The electrical cabinet of a laser cutter is a steel tub built into the bed, open at the front and on top. Please close its front, against the smoke and conductive dust of the cutting zone.

Datum: the tub's open front edge at floor level, in the middle; y points forward, out of the cabinet. The tub is 1,700 mm wide and its upper rim lies at z = 468. A hatch closes the top, its underside at z = 472. A foam strip 15 mm wide runs round the rim and must continue across the front on a flat seat, outside the tub's edge so that the opening stays clear.

In front, a hose trough begins at y = 7 between z = 230 and 270, and a fume duct at y = 19 below z = 221. Above z = 300 there is room to y = 90. The hatch may rest on the strip with 300 N. 300 machines a year.

Only 7 mm is free in front of the tub at trough height, so the wall must be thin and flat there. I make it from 2 mm S235 sheet, laser cut with a single bend, and weld it to the tub's edge to seal the joint.

It is 1,700 mm wide and 468 mm high, which leaves 5 mm to the trough. The top edge is bent forward into a 25 mm lip. This gives the 15 mm foam strip a flat seat beyond the bend radius. It lies level with the tub's rim, so the strip is squeezed evenly to the 4 mm below the hatch.

The lip also stiffens the long free edge against the hatch's 300 N. Turned outward, it leaves the opening clear for lowering in the electrical plate. The wall has no holes, so no dust enters through it.

CAD program (OpenSCAD, mm):

```openscad
// Cabinet wall.

$fn = 96;

SHEET = 2;
BED_LOW = 125;
BOTTOM_GIRDER = [150, 100, 8];
TRUSS_LOW = BED_LOW + BOTTOM_GIRDER[1];
TUB_X = 850;
TUB_TOP = 693;
TUB_LIP = 25;

function arc(centre, r, start, end) = let (steps = $fn / 4)
    [for (i = [0:steps]) let (a = start + (end - start) * i / steps)
        centre + r * [cos(a), sin(a)]];

// Folded sheet: a wall with a lip along its top; the inner radius is t.
module fold_section(lip, high, t = SHEET) {
    bend = [2 * t, high - 2 * t];
    polygon(concat(
        [[lip, high]],
        arc(bend, 2 * t, 90, 180),
        [[0, 0], [t, 0]],
        arc(bend, t, 180, 90),
        [[lip, high - t]]
    ));
}

module cabinet_wall() {
    high = TUB_TOP - TRUSS_LOW;
    rotate([90, 0, 90])
        linear_extrude(height = 2 * TUB_X, center = true)
            fold_section(TUB_LIP, high);
}

cabinet_wall();
```
